A drone's body is a flat box between two horizontal plates. This part closes one end of it against rain and road spray, and carries a panel fitting.

Datum: the middle of the wall's inner face, x outward, y across, z up.
- The plates' inner faces lie at z = ±24. Their edge is at x = 3.9, with corners of 100 mm radius that start at y = ±122. The wall stays within this edge.
- Two posts touch the inner face at y = ±105, each with M3 threads at z = ±10.
- A fitting with an M12 thread sits at the origin: a vent at one end of the body, a push button at the other.
- At each side the wall ends on a foam strip 4 mm thick. The strip's metal seat is centred at x = -33.2, y = ±195.5 and faces outward and toward the middle at 45 degrees. The foam seals when squeezed by about a quarter.
- 100 a year.

The wall only has to keep water out and take a thumb's push on the button, so thin sheet is enough. I use 0.91 mm aluminium 5052-H32, which rolls without cracking, laser-cut with its five holes and then painted.

Separate corner pieces would add two seams. Instead both ends are rolled round the body's corners through 47.7 degrees, at 96.1 mm inside radius. The edges then meet the foam nearly square and stop about 2.9 mm from the metal, which squeezes the 4 mm strip by just over a quarter.

The height is 47.4 mm in a 48 mm gap. The wall drops in between the plates without forcing them apart, and a bead of silicone fills the 0.3 mm above and below. Four 3.4 mm holes meet the posts, and a 12.2 mm hole takes either fitting, so one piece serves both ends.

CAD program (FreeCAD, mm):

```python
"""End wall. The splash wall between two arms; origin amid its inner face. A bead of silicone closes its seams with the plates, and the slit at mid-height in each foam strip's metal seat."""

import math
import FreeCAD as App
import Part
from FreeCAD import Vector

M3_CLEAR = 3.4
SIDES = (1, -1)
X = Vector(1, 0, 0)
FRAME_GAP = 48  # between the frame plates
BODY_W = 444
BODY_R = 100
PANEL_T = 0.91
WALL_INSET, WALL_WRAP, WALL_H, WALL_PORT_D = 3, 47.7, FRAME_GAP - 0.6, 12.2
POST_Y = 105
POST_SCREW_Z = (-10, 10)

WALL_R, WALL_HALF = BODY_R - WALL_INSET - PANEL_T, BODY_W / 2 - BODY_R
WALL_HOLES = [*((s * POST_Y, z, M3_CLEAR) for s in SIDES for z in POST_SCREW_Z), (0, 0, WALL_PORT_D)]


def bend(r, side, angle):
    """A point of the plan on the bend at one side, at a radius and an angle from the flat."""
    a = math.radians(angle)
    return Vector(r * math.cos(a) - WALL_R, side * (WALL_HALF + r * math.sin(a)), -WALL_H / 2)


def arc(r, side, start, end):
    return Part.Arc(bend(r, side, start), bend(r, side, (start + end) / 2), bend(r, side, end))


outer = WALL_R + PANEL_T
plan = [
    Part.LineSegment(bend(outer, -1, 0), bend(outer, 1, 0)),
    arc(outer, 1, 0, WALL_WRAP),
    Part.LineSegment(bend(outer, 1, WALL_WRAP), bend(WALL_R, 1, WALL_WRAP)),
    arc(WALL_R, 1, WALL_WRAP, 0),
    Part.LineSegment(bend(WALL_R, 1, 0), bend(WALL_R, -1, 0)),
    arc(WALL_R, -1, 0, WALL_WRAP),
    Part.LineSegment(bend(WALL_R, -1, WALL_WRAP), bend(outer, -1, WALL_WRAP)),
    arc(outer, -1, WALL_WRAP, 0),
]
part = Part.Face(Part.Wire([e.toShape() for e in plan])).extrude(Vector(0, 0, WALL_H))
part = part.cut([Part.makeCylinder(d / 2, PANEL_T, Vector(0, y, z), X) for y, z, d in WALL_HOLES])

result = part
Part.show(result)
```
